The shaft of a 3,000 rpm servo motor carries 12 N m steadily and 30 N m at peak. Distances run rearward from the shoulder behind the output end.

Ahead of the shoulder: 24 mm k6, 50 mm long, with an 8 × 7 × 40 mm key at mid-length and an M8 centre thread. A pinion pushes sideways there with 800 N.

| Neighbour | Bore, mm | From–to, mm |
|---|---|---|
| Seal | 28 | 2–9 |
| Front bearing | 30 | 13.5–29.5 |
| Rotor core and discs | 36 | 33–151 |
| Brake hub, 22 N m | 25 | 175–207 |
| Rear bearing | 25 | 207–222 |
| Adjusting shim | 25 | 222–222.5 |
| Resolver rotor | 17 | 227–247 |

The brake hub has an 8 × 20 mm key centred at 189 mm. The resolver rotor grips by a corrugated tolerance ring, 10 mm long, on a 15.5 mm seat. Both bearings must be held endwise. The tail, to 258 mm, takes a 13 mm socket wrench. 5,000 a year.

Everything slides on from one end or the other, so diameters fall away from a 39 mm collar between rotor and front bearing. I turn the shaft from tempered 42CrMo4 bar, mill keyways and hexagon, harden the seal track and grind the seats. Grooves 2 mm wide and 0.25 mm deep let the wheel run out at the shoulders.

The output keyway governs strength. Treated as a 20 mm round, it sees 20 MPa in bending and 19 MPa in torsion: about 39 MPa combined, low for this steel even with the keyway's notch effect.

The rotor seat is 36.06 mm for a shrink fit. Behind it, a 34 mm step gives the brake hub a shoulder. The hub, rear bearing and shim then stack up to a retaining-ring groove. A second groove holds the front bearing against the collar.

The tolerance ring lies in its own groove, 15.5 mm at the root. The tail is 15 mm round with a 9 mm long hexagon.

The model, in CadQuery:

```python
"""Shaft.

It lies along z, which points to the output end. The shoulder behind that end is at z = 248, so a distance in the brief is 248 - z.
"""

import cadquery as cq
from math import cos, radians, tan

SHIELD_T = 10
HOUSING_L = 222
FLANGE_T = 16
FLANGE_Z = SHIELD_T + HOUSING_L
FACE_Z = FLANGE_Z + FLANGE_T
STACK_L = 110
STACK_Z = 101
STACK_END_Z = STACK_Z + STACK_L
CORE_SEAT_D = 36
PRESS = 0.06
DISC_T = 4
REAR_BEARING, REAR_BEARING_Z = (25, 52, 15, 33.6, 7.9), 26
FRONT_BEARING, FRONT_BEARING_Z = (30, 62, 16, 40.2, 9.5), 218.5
BEARING_FIT = 0.01
REAR_CLIP, FRONT_CLIP = (23.9, 1.2, 3), (28.6, 1.5, 3.5)  # DIN 471: groove, thickness, width
SHIM_T = 0.5
SEAL = (28, 47, 7)
SEAL_SETBACK = 1.5  # the seal's boss stays behind the shaft's shoulder, clear of a pinion's hub
SEAL_Z = FACE_Z - SEAL_SETBACK - 0.5 - SEAL[2]
BRAKE_PILOT = 2  # the rear bearing stands proud of its seat and centres the brake
BRAKE_Z = REAR_BEARING_Z + REAR_BEARING[2] - BRAKE_PILOT
BRAKE_L = 34
BRAKE_KEY_L, BRAKE_KEY_Z = 20, 59
RESOLVER_BORE = 17
RESOLVER_Z = 1
RESOLVER_END_Z = 22
TOLERANCE_RING_D, TOLERANCE_RING_L, TOLERANCE_RING_Z = 15.5, 10, 6
OUTPUT_D, OUTPUT_L = 24, 50
NOSE_Z = FACE_Z + OUTPUT_L
KEY_W, KEY_H, KEYWAY_DEPTH, OUTPUT_KEY_L = 8, 7, 4, 40
KEYWAY_FIT = 0.02  # P9
OUTPUT_KEY_Z = FACE_Z + OUTPUT_L / 2
TAIL_Z, HEX_AF, HEX_L = -10, 13, 9
COLLAR_D, NECKING_D = 39, 34
RELIEF_W, RELIEF_DEPTH = 2, 0.25
NOSE_TAP = (8, 1.25, 19, 24)


def section(points):
    """Half a section (radius, z), to be revolved."""
    return cq.Workplane("XZ").polyline(points).close()


def drilled(d, depth, point=140):
    """A blind hole from z = 0 downward, with the drill's point."""
    return section([(0, 0), (d / 2, 0), (d / 2, -depth), (0, -depth - d / 2 / tan(radians(point / 2)))]).revolve()


def tapped(d, pitch, thread, depth):
    return drilled(round(d - pitch, 1), depth).union(cq.Workplane("XY").circle(d / 2).extrude(-thread))


COLLAR_Z = STACK_END_Z + DISC_T
REAR_CLIP_Z = REAR_BEARING_Z - SHIM_T - REAR_CLIP[1]
FRONT_CLIP_Z = FRONT_BEARING_Z + FRONT_BEARING[2]
REAR_STEPS = [(15, TAIL_Z, RESOLVER_Z - 1, False), (RESOLVER_BORE - 0.03, RESOLVER_Z - 1, RESOLVER_END_Z - 1, False),
              (REAR_BEARING[0] + BEARING_FIT, RESOLVER_END_Z - 1, BRAKE_Z + BRAKE_L, True), (NECKING_D, BRAKE_Z + BRAKE_L, STACK_Z - DISC_T - 3, False),
              (CORE_SEAT_D + PRESS, STACK_Z - DISC_T - 3, COLLAR_Z, True)]
FRONT_STEPS = [(FRONT_BEARING[0] + BEARING_FIT, FRONT_BEARING_Z, SEAL_Z - 0.5, True), (SEAL[0], SEAL_Z - 0.5, FACE_Z, True), (OUTPUT_D + BEARING_FIT, FACE_Z, NOSE_Z, True)]
GROOVES = [(TOLERANCE_RING_D, TOLERANCE_RING_Z - 0.1, TOLERANCE_RING_Z + TOLERANCE_RING_L + 0.1), (REAR_CLIP[0], REAR_CLIP_Z, REAR_CLIP_Z + REAR_CLIP[1] + 0.1),
           (FRONT_CLIP[0], FRONT_CLIP_Z, FRONT_CLIP_Z + FRONT_CLIP[1] + 0.1),
           *[(round(d) - 2 * RELIEF_DEPTH, b - RELIEF_W, b) for d, a, b, ground in REAR_STEPS if ground],
           *[(round(d) - 2 * RELIEF_DEPTH, a, a + RELIEF_W) for d, a, b, ground in FRONT_STEPS[::2]]]
KEYWAYS = [(REAR_BEARING[0], BRAKE_KEY_Z, BRAKE_KEY_L), (OUTPUT_D, OUTPUT_KEY_Z, OUTPUT_KEY_L)]
LEAD_IN = 0.6
NOSE_CENTRE_D, TAIL_CENTRE_D = 10, 5


def stepped(steps, way, stock=0):
    """The shaft's outline from one end (way: +1 from the tail) up to the collar, with stock on the ground seats; each step has a lead-in."""
    points, below, last = [], 0, 0
    for d, a, b, ground in steps[::way]:
        start, end = (a, b)[::way]
        r, extra = d / 2, stock * ground
        lead = r - below if r - below < 2 * LEAD_IN else LEAD_IN
        if lead != LEAD_IN:
            points[-1] = (below + last, start + way * last)
        else:
            points.append((r - lead, start))
        points += [(r + extra, start + way * (lead + extra)), (r + extra, end)]
        below, last = r, extra
    return points


shaft = section([(0, TAIL_Z + TAIL_CENTRE_D / 2 / tan(radians(30))), (TAIL_CENTRE_D / 2, TAIL_Z), *stepped(REAR_STEPS, 1),
                 (COLLAR_D / 2, COLLAR_Z), (COLLAR_D / 2, FRONT_BEARING_Z), *stepped(FRONT_STEPS, -1)[::-1],
                 (NOSE_CENTRE_D / 2, NOSE_Z), (0, NOSE_Z - NOSE_CENTRE_D / 2 / tan(radians(30)))]).revolve()
for root, a, b in GROOVES:
    shaft = shaft.cut(cq.Workplane("XY", origin=(0, 0, a)).circle(COLLAR_D).circle(root / 2).extrude(b - a))
shaft = shaft.cut(tapped(*NOSE_TAP).translate((0, 0, NOSE_Z)))
shaft = shaft.cut(
    cq.Workplane("XY", origin=(0, 0, TAIL_Z))
    .circle(HEX_AF)
    .polygon(6, HEX_AF / cos(radians(30)))
    .extrude(HEX_L)
)
for d, middle, length in KEYWAYS:
    floor = cq.Plane(origin=(0, d / 2 - KEYWAY_DEPTH, middle), xDir=(0, 0, 1), normal=(0, 1, 0))
    shaft = shaft.cut(cq.Workplane(floor).slot2D(length, KEY_W - KEYWAY_FIT).extrude(KEY_H))

result = shaft
```
